The crossbar that holds a glove box's outer antechamber door shut hooks at one end behind a round post, and this part carries that post. The post's axis is parallel to the antechamber's and 132 mm from it, its 11.97 mm spigot is 20 mm long below a 20 mm shoulder that stands level with the door flange's face, and the part is welded to the 220 mm antechamber tube and to the flange, which is 236 mm across and reaches 10 mm back from that face. Tightening the door pulls the post outward with 0.9 kN, but the design must also suit the inner door, where the pull is 2.7 kN; it is wiped with 70% ethanol, never bleach, and the outer door needs 200 a year.

The post pulls 22 mm outside the tube, so this block is a short bracket in bending. I cut it by laser from 20 mm 304 plate, 28 mm wide. Over the full joint the larger pull gives 2700 x 22 / (28 x 20² / 6) = 32 MPa, far below yield.

The inner end is hollowed to the tube's 110 mm radius. Its front half is then cut back 10 mm deep to the flange's 118 mm radius. The block therefore sits on the tube and against the flange's rim at once, can be welded to both, and ends level with the flange's face.

The post's hole is 12 mm and goes right through, so the whole 20 mm spigot is guided and the post stands square. It is reamed after welding, when heat can no longer shift it. The 28 mm width leaves 4 mm beside the post's shoulder for the weld, and the outer end stands 14 mm from the hole's centre, the same as the sides.

The part in FreeCAD (millimetres):

```python
"""Catch block."""

import FreeCAD as App
import Part
from FreeCAD import Vector

CORNER_R = 3
TUBE_D = 220
RIM_D = 236
RIM_T = 10
POST_R = 132
POST_SPIGOT = 12
BLOCK_W, BLOCK_T, BLOCK_END = 28, 20, 14


def bore(shape, d, start, end, x=0):
    """Cuts a hole along Z."""
    tool = Part.makeCylinder(d / 2, end - start, Vector(x, 0, start))
    # The seam goes to the -X side, clear of the saddle faces
    return shape.cut(tool.rotated(Vector(x, 0, 0), Vector(0, 0, 1), 180))


# The antechamber's axis, seen from a post
saddle_x = -POST_R

# A bar that stands on the tube, with the post at its origin
length = POST_R / 2
block = Part.makeBox(length, BLOCK_W, BLOCK_T,
                     Vector(BLOCK_END - length, -BLOCK_W / 2, -BLOCK_T))
corners = [e for e in block.Edges
           if e.CenterOfMass.x > BLOCK_END - 0.01
           and abs(e.CenterOfMass.z + BLOCK_T / 2) < 0.01]
block = block.makeFillet(CORNER_R, corners)
block = bore(block, TUBE_D, -BLOCK_T, 0, saddle_x)

block = bore(block, RIM_D, -RIM_T, 0, saddle_x)
block = bore(block, POST_SPIGOT, -BLOCK_T, 0)

result = block.removeSplitter()
Part.show(result)
```
